Where a folding arm meets the side of an attic ladder, its link must turn freely on a screw that is fully tightened. Design the piece between them; 2,000 a year, two to a ladder.

The link is 6 thick with a 12.4 hole. It runs beside a flat steel bracket, bolted to the wood by the same M8 screw. The screw's head is 14 across. Allow the link 0.5 of end play in all.

The link pulls sideways with 700 N at the rated load, and with 1,400 N if one side of the ladder takes everything. It must not slip over the screw head when it is pulled askew. Grease goes in once, at assembly.

The screw clamps this bush against the bracket, and the link turns on the bush. The journal is therefore longer than the link is thick: 6.5 against 6. Its diameter is 12 in the 12.4 hole, and the bore is 8.2 for the M8 screw.

A 14 mm screw head would overlap the link's hole by only 0.8 all round. The bush has a flange of its own, 20 across and 2 thick, which overlaps it by 3.8 and holds the link when it is pulled askew.

At 1,400 N the pressure on the journal is 1,400 / (12 x 6) = 19 MPa, low enough for greased steel on steel at a few swings a week. The bush is round throughout, so it is turned from bar in free-cutting steel 11SMnPb30 and zinc plated.

The model, in OpenSCAD:

```openscad
// Link bush.

$fn = 96;

PLAY = 0.5;
LINK_T = 6;
JOURNAL = 12;
COLLAR_D = 20;
BUSH_FLANGE = 2;
BUSH_BORE = 8.2;

eps = 0.01;

module link_bush() {
    height = LINK_T + PLAY + BUSH_FLANGE;

    difference() {
        union() {
            cylinder(d = JOURNAL, h = height - eps);
            translate([0, 0, LINK_T + PLAY])
                cylinder(d = COLLAR_D, h = BUSH_FLANGE);
        }
        translate([0, 0, -eps])
            cylinder(d = BUSH_BORE, h = height + 2 * eps);
    }
}

link_bush();
```
